Design the abutment that holds an end buffer of a heavy gantry. There is one at each end of both side beams, 120 a year.

- It stays for good under a beam's steel top flange. Datums are the flange's underside and its outer edge.
- The buffer's axis runs along the beam, 52 mm below the flange and 12 mm outside its edge. The buffer has an M12 stud, 10 mm long, and a seating face 36 mm across.
- At two places the buffer looks one way along the beam, at two the other way.
- Each buffer absorbs up to 215 J over 22 mm.
- Moving parts of the gantry pass 42 mm outside the flange's edge.

The mean force is 215 / 0.022 = 9.8 kN, and about 19.5 kN at the end of the stroke if it rises evenly. A solid block of S235 bar takes that without ribs, and sawing and drilling make it.

The block is 60 x 60 mm and 75 mm high. It reaches 35 mm past the flange's edge, which leaves 7 mm to the passing gantry. The buffer's seating face lies wholly on it.

Both end faces have an M12 hole, 15 mm deep. One piece, turned round where needed, then serves all four places.

The weld is the weak section, because only 25 x 60 mm of the block lies under the flange. The force bends it by 19.5 kN x 52 mm = 1.0 kN m. With a 5 mm throat all round, that gives about 1,010,000 / 13,500 = 75 MPa, or near 90 MPa with shear and twist. The weld must therefore run round the whole overlap.

The model, in FreeCAD:

```python
"""Stop block, as it hangs under the flange.

z = 0 is the flange's underside. x points outward from the block's middle, which lies 5 mm outside the flange's edge; y runs along the beam.
STOP_X, X_BUFFER_AT and WEB_TOP count from the machine's middle and the floor.
"""

import FreeCAD as App
import Part
from FreeCAD import Vector

SIDES = (1, -1)  # the two end faces, toward +y and -y
X_BUFFER_STUD = 12
STUD_HOLE = 15
FOOT_TOP = 80
WEB_H = 580
WEB_TOP = FOOT_TOP + WEB_H
STOP_BLOCK, STOP_X, X_BUFFER_AT = (60, 60, 75), 1085, (1092, 608)

length, width, height = STOP_BLOCK
stop = Part.makeBox(length, width, height, Vector(-length / 2, -width / 2, -height))
for end in SIDES:
    spot = Vector(X_BUFFER_AT[0] - STOP_X, end * width / 2, X_BUFFER_AT[1] - WEB_TOP)
    stop = stop.cut(Part.makeCylinder(X_BUFFER_STUD / 2, STUD_HOLE, spot, Vector(0, -end, 0)))

result = stop
Part.show(result)
```
